The last gear of a hobby servo drives the horn: 1.33 N m at stall, 66 N side load, ±90°. Heights in mm from the lower bearing's underside; nothing may hang below it.
- Bearings 6 x 10 x 2.5: the lower at 0, its inner ring on a fixed boss from below; the upper at 8.45, its outer ring fixed.
- Driving pinion: 10 teeth, module 0.5, 25°, shift +0.15, 10.25 away, from 1.4 to 5.8. Above it, to 8.1, turns a wheel of radius 6.71.
- Angle sensor: a sprung blade, 4 x 2, on the axis, up to 4.8. At mid-travel its long side points at the stop pin.
- Carries a 2.5 x 5 stop pin at radius 5.4, its top at 8.1: 246 N.
- Rubber shaft ring from 10.95 to 11.8.
- Horn above 12.4: 25-tooth spline, 5.9 over 5.4, 90° flutes, M3 screw.
- Under 5 g; 30,000 a year.

Wheel, journal and spline are one piece, so no joint carries the stall torque. In steel it would weigh nearly 8 g; 7075 aluminium stays near 3. It is turned from bar, the teeth hobbed, the spline broached, and then hard anodised against wear.

With 31 teeth and a shift of -0.15, the centres stay at 10.25. The teeth carry 1,330 / 7.75 = 172 N over 4.1 mm. The lower bearing's outer ring presses into a pocket inside the wheel, which saves height. Above the wheel the neck is 6.7 mm thick and passes the neighbouring wheel by 0.2.

The blade's slot is 1.92 wide, so the 2 mm blade springs in it without play. The stop pin sits 2.4 deep, with a tooth outside its hole; the floor under it is only 0.4 at its thinnest. The spline's root sees about 48 MPa in torsion. Its flutes end 1.2 above the shaft ring's room.

CAD program (CadQuery, mm):

```python
"""Output gear. Wheel, journal and spline in one piece; z = 0 is the mouth of the lower bearing's pocket.
The levels among the constants count from the servo's underside, 20 mm lower."""

import math
import cadquery as cq

LEAD_IN = 0.3
LOADED_ANGLE = 25
LOADED_SHIFT = 0.15
COAT_GROWTH = 0.025
OUTPUT_MODULE, OUTPUT_TEETH, OUTPUT_Z0, OUTPUT_Z1 = 0.5, 31, 21.4, 25.5
STOP_PIN_PRESS = 0.01
BLADE_PRESS = 0.08
POCKET_PRESS = 0.01
JOURNAL_PLAY = 0.01
BEARING_BORE = 6.0
BEARING_D = 10.0
BEARING_W = 2.5
LOWER_BEARING_Z, UPPER_BEARING_Z, SHOULDER_D, RELIEF_D, RELIEF = 20.0, 28.45, 6.7, 9.0, 0.2
OUTPUT_HUB_D = 12.6
OUTPUT_TURN = 180
SHAFT_PLAY = 0.1
SPLINE_TEETH, SPLINE_D, SPLINE_ROOT_D, SPLINE_Z0, SPLINE_Z1 = 25, 5.9, 5.4, 33.1, 36.7  # Futaba 25T horn spline
FLUTE_ANGLE, FLUTE_LAND = 90, 0.12  # its straight-sided serration
HORN_SCREW_D, HORN_SINK_D, SPLINE_CHAMFER = 3.0, 3.7, 0.3  # M3 horn screw
HORN_PITCH, HORN_THREAD_L, HORN_DRILL_L = 0.5, 5.0, 6.5
BLADE_W = 2.0
SLOT_L = 5.0
SLOT_R = 0.8
SLOT_Z = 25.0
STOP_PIN_D = 2.5
STOP_PIN_R = 5.4
STOP_PIN_Z = 23.1

pitch_r = OUTPUT_MODULE * OUTPUT_TEETH / 2
tip_r = pitch_r + OUTPUT_MODULE * (1 - LOADED_SHIFT)
root_r = pitch_r - OUTPUT_MODULE * (1.25 + LOADED_SHIFT)


def section(*points):
    """Half a section, as (radius, z), revolved about Z."""
    return cq.Workplane("XZ").polyline(points).close().revolve(360, (0, 0, 0), (0, 1, 0))


def polar(radius, angle):
    return radius * math.cos(angle), radius * math.sin(angle)


def half_tooth(radius):
    """Half the angle that a tooth covers at that radius."""
    pressure = math.radians(LOADED_ANGLE)
    thickness = OUTPUT_MODULE * (math.pi / 2 - 2 * LOADED_SHIFT * math.tan(pressure)) - COAT_GROWTH
    there = math.acos(pitch_r * math.cos(pressure) / radius)
    return thickness / (2 * pitch_r) + math.tan(pressure) - pressure - math.tan(there) + there


def tooth_gaps(z, width, turn=0):
    """The gaps between the teeth from level z up; the first tooth lies at the angle turn from +X. The roots are round."""
    base_r = pitch_r * math.cos(math.radians(LOADED_ANGLE))
    foot_r = max(base_r, root_r + 0.4 * OUTPUT_MODULE)
    out_r = pitch_r + OUTPUT_MODULE * (1.2 - LOADED_SHIFT)
    middle_r = (foot_r + out_r) / 2

    def flank(radius, side):
        return polar(radius, side * (math.pi / OUTPUT_TEETH - half_tooth(radius)))

    gap = (
        cq.Workplane("XY", origin=(0, 0, z))
        .moveTo(*flank(foot_r, -1))
        .threePointArc((root_r, 0), flank(foot_r, 1))
        .threePointArc(flank(middle_r, 1), flank(out_r, 1))
        .lineTo(out_r + 2 * OUTPUT_MODULE, 0)
        .lineTo(*flank(out_r, -1))
        .threePointArc(flank(middle_r, -1), flank(foot_r, -1))
        .close()
        .extrude(width)
        .val()
    )
    return (
        cq.Workplane("XY")
        .polarArray(0, turn + 180 / OUTPUT_TEETH, 360, OUTPUT_TEETH)
        .eachpoint(lambda place: gap.moved(place), True)
    )


def spline_points(radius):
    """The outline of the serration, four points a flute, from its root out to that radius."""
    lean = math.radians(FLUTE_ANGLE / 2)
    foot_r = math.hypot(SPLINE_ROOT_D / 2, FLUTE_LAND / 2)
    foot = math.atan2(FLUTE_LAND / 2, SPLINE_ROOT_D / 2)
    top = lean - math.asin(foot_r / radius * math.sin(lean - foot))
    flute = [(radius, -top), (foot_r, -foot), (foot_r, foot), (radius, top)]
    return [polar(r, angle + 2 * math.pi * k / SPLINE_TEETH) for k in range(SPLINE_TEETH) for r, angle in flute]


wheel_0, wheel_1, shoulder, spline_0, top, slot, pin = (z - LOWER_BEARING_Z for z in (
    OUTPUT_Z0, OUTPUT_Z1, UPPER_BEARING_Z - SHAFT_PLAY, SPLINE_Z0, SPLINE_Z1, SLOT_Z, STOP_PIN_Z))
pocket, journal = (BEARING_D - POCKET_PRESS) / 2, (BEARING_BORE - JOURNAL_PLAY) / 2
thread, core = HORN_SCREW_D / 2, (HORN_SCREW_D - HORN_PITCH) / 2
# The flutes end on the slope that the lead of the broach leaves, well above the track of the seal
run_out = (SPLINE_D - SPLINE_ROOT_D) / 4
flutes = section(
    (0, spline_0 + run_out), (SPLINE_ROOT_D / 2, spline_0 + run_out),
    (SPLINE_D / 2, spline_0 - run_out), (SHOULDER_D / 2, spline_0 - run_out),
    (SHOULDER_D / 2, top), (0, top),
).cut(cq.Workplane("XY").polyline(spline_points(journal)).close().extrude(top))

gear = section(
    (0, BEARING_W + RELIEF), (RELIEF_D / 2, BEARING_W + RELIEF), (RELIEF_D / 2, BEARING_W),
    (pocket, BEARING_W), (pocket, LEAD_IN), (pocket + LEAD_IN, 0),
    (OUTPUT_HUB_D / 2, 0), (OUTPUT_HUB_D / 2, wheel_0), (tip_r, wheel_0), (tip_r, wheel_1),
    (SHOULDER_D / 2, wheel_1), (SHOULDER_D / 2, shoulder),
    (journal, shoulder), (journal, spline_0 - LEAD_IN - RELIEF), (SPLINE_D / 2, spline_0 - RELIEF),
    (SPLINE_D / 2, top - SPLINE_CHAMFER), (SPLINE_D / 2 - SPLINE_CHAMFER, top),
    (HORN_SINK_D / 2, top), (thread, top - HORN_SINK_D / 2 + thread),
    (thread, top - HORN_THREAD_L), (core, top - HORN_THREAD_L),
    (core, top - HORN_DRILL_L), (0, top - HORN_DRILL_L - core / math.tan(math.radians(70))),
)
blade_slot = cq.Workplane("XY").rect(SLOT_L, BLADE_W - BLADE_PRESS).extrude(slot).edges("|Z").fillet(SLOT_R)
pin_hole = (
    cq.Workplane("XY", origin=(-STOP_PIN_R, 0, pin))
    .circle((STOP_PIN_D - STOP_PIN_PRESS) / 2)
    .extrude(wheel_1 - pin)
)

result = (
    gear.cut(blade_slot)
    .cut(pin_hole)
    .cut(tooth_gaps(wheel_0, wheel_1 - wheel_0, OUTPUT_TURN))
    .cut(flutes)
)
```
